This link joins a servo arm to the horn of an elevon on our model aircraft. The two pins are 186 mm apart, and the line between them is straight and free.

At each end sits a bought clevis. Its M2 thread runs from 10 to 18 mm from the pin, and a 1.6 mm lock nut goes behind it. The length must be adjustable on the bench. If the elevon jams, the servo can push or pull with 19 N, and the link must not buckle. It works in the open, over wet grass. With two on each aircraft we use 40 a year.

Buckling settles the diameter. Between pins 186 mm apart, a 2 mm steel wire holds π² × 193,000 × 0.785 / 186² = 43 N, over twice the servo's 19 N. A 1.5 mm wire would give way at 14 N.

I use stainless 304, as it lives in wet grass, and leave the wire straight, because any bend would lower that figure. Wire of 2 mm also takes the clevises' M2 thread directly.

Cut to 162 mm, each end stops 12 mm from its pin, with 6 mm of thread engaged and 2 mm left to screw further in. The thread is 12 mm long at both ends, which leaves 4.4 mm behind the lock nut for setting. A 0.3 mm chamfer starts the thread.

The model, in FreeCAD:

```python
"""Pushrod."""

from math import hypot

import FreeCAD as App
import Part
from FreeCAD import Vector

SERVO_V = -186
SERVO_W = 9.5
ARM_R = 15
HORN_R = 22
ROD_D = 2
ROD_START = 12
ROD_SPAN = hypot(SERVO_V, SERVO_W + ARM_R - HORN_R)
ROD_LENGTH = round(ROD_SPAN) - 2 * ROD_START

rod = Part.makeCylinder(ROD_D / 2, ROD_LENGTH)
rod = rod.makeChamfer(0.3, [e for e in rod.Edges if isinstance(e.Curve, Part.Circle)])

result = rod
Part.show(result)
```
